The drive wheels of a 3.2 kg robot vacuum need tyres that grip on tiles, rugs and the edges of 10 mm sills, without marking the floor.

Datum is the wheel's axis and the rim's end beside the gear case. The hub is ABS, 18 mm wide. Its rim is 59 mm across at 9.2 mm from the datum and 0.4 mm less at both ends. At the same place it has six keys, 3 x 3 mm and 1.2 mm high. The axle runs 35 mm above the floor. The wheel housing leaves a radius of 37 mm, with 1 mm free beside that end and 2 mm beside the other.

Each wheel carries 14 N and passes on up to 0.5 N m. Two go into every robot, 200,000 a year in all.

Grip asks for a soft material, and 0.5 N m at the rim must not turn the tyre on its hub. I mould thermoplastic elastomer straight over the hub: it flows round the six keys, which then take 0.5 / 0.03 / 6 = 3 N each, and no fitting step is left.

The axle height sets the outside at 70 mm, so the tyre is 5.5 mm thick, and I use the hub's full 18 mm of width. A smooth tread could slip on a sill's edge. Twenty grooves from each side, 4.4 mm wide and 2 mm deep, leave blocks that hook onto it. The two rows are offset by half a pitch, so one always has a block on the floor and the wheel runs quietly.

A 2.4 mm band between the rows stays whole. The mould parts there, each half forms one row, and no slides are needed. The edges have a radius of 1.5 mm.

The model, in CadQuery:

```python
"""Tyre. The wheel's axis is z. The datum, the rim's end beside the gear case, is at z = -1, and the other end at z = -19."""

from math import radians, tan
import cadquery as cq

DRAFT = 1.0
TYRE_D = 70
TYRE_W = 18
HUB_D = 59
LUGS = 20
HUB_WEB = -9.2

inner, outer, middle, radius = -1, -1 - TYRE_W, HUB_WEB - 1, TYRE_D / 2
rim = HUB_D / 2

tyre = (
    cq.Workplane("XZ")
    .polyline([
        (rim - 0.2, outer),
        (radius - 0.1, outer),
        (radius, middle),
        (radius - 0.1, inner),
        (rim - 0.2, inner),
        (rim, middle),
    ])
    .close()
    .revolve(360, (0, 0), (0, 1))
    .edges(cq.selectors.RadiusNthSelector(-2))
    .fillet(1.5)
)

# keys for the tyre
keys = (
    cq.Workplane("XY", origin=(0, 0, HUB_WEB - 2.5))
    .polarArray(rim + 0.35, 30, 360, 6)
    .rect(1.7, 3)
    .extrude(3)
)
tyre = tyre.cut(keys)

depth = TYRE_W / 2 - 1.2
inset = depth * tan(radians(DRAFT))
for face, way, phase in ((inner, -1, 0), (outer, 1, 180 / LUGS)):
    notch = (
        cq.Workplane("XY", origin=(radius - 0.5, 0, face))
        .rect(3, 4.4)
        .workplane(offset=way * depth)
        .rect(3 - 2 * inset, 4.4 - 2 * inset)
        .loft(ruled=True)
        .val()
    )
    notches = (
        cq.Workplane("XY")
        .polarArray(0, phase, 360, LUGS)
        .eachpoint(lambda loc: notch.moved(loc))
    )
    tyre = tyre.cut(notches)

result = tyre
```
